- One of two upright rails of a stacker's moving mast stage. The fork carriage climbs in it.
- Datum: the rail's foot, 92 mm above the floor. The crosshead that joins both rails at the top has its underside at 1,888 mm.
- Carriage rollers, 83.5 mm in diameter and 36 mm wide, run inside it and need about 0.5 mm of play. Pads on their stubs rub on it sideways.
- Sideways there are 66 mm between the carriage's cheek and the fixed outer rail.
- At 43 mm a roller stub with a spigot of 39.98 mm points outward from its back, on the middle line.
- A wear bar, 15 x 35 mm, is welded along its back.
- Worst load: a bending moment of 7.5 kN m in the rollers' plane.
- Indoor use; 300 a year.

The carriage rollers need two parallel tracks with a web between them, which is what a rolled mast channel provides. Sawing it to 1,888 mm leaves little machining, and S355 welds well to the crosshead and the stub.

The section is 112 mm wide with 14 mm walls. That leaves 84 mm between the flanges, so an 83.5 mm roller has its 0.5 mm of play. Its 60 mm depth leaves 3 mm on each side in the 66 mm gap.

The section modulus is (60 × 112³ − 46 × 84³)/(6 × 112) = 84,900 mm³, so 7.5 kN m gives 88 MPa.

The only hole is 40 mm in diameter, 43 mm above the foot. It lies in the middle of the web, where bending stress is lowest, and it locates the stub for welding. One piece serves both sides when turned round.

The part in CadQuery (millimetres):

```python
"""Inner rail."""

import cadquery as cq

RAIL_DEPTH = 60
RAIL_WALL = 14
INNER_WIDTH, INNER_BOTTOM, INNER_TOP = 112, 92, 1980
FOOT_ROLLER_Z = 135
STUB_SPIGOT_D = 40


def channel(width, length):
    """Rolled mast section with its back on y = 0; square roots and parallel flanges"""
    w, t = width / 2, RAIL_WALL
    return (
        cq.Workplane("XY")
        .polyline([(-w, 0), (w, 0), (w, RAIL_DEPTH), (w - t, RAIL_DEPTH), (w - t, t), (t - w, t), (t - w, RAIL_DEPTH), (-w, RAIL_DEPTH)])
        .close()
        .extrude(length)
    )


spigot_hole = (
    cq.Workplane("XZ")
    .center(0, FOOT_ROLLER_Z - INNER_BOTTOM)
    .circle(STUB_SPIGOT_D / 2)
    .extrude(-RAIL_WALL)
)
rail = channel(INNER_WIDTH, INNER_TOP - INNER_BOTTOM).cut(spigot_hole)

result = rail
```
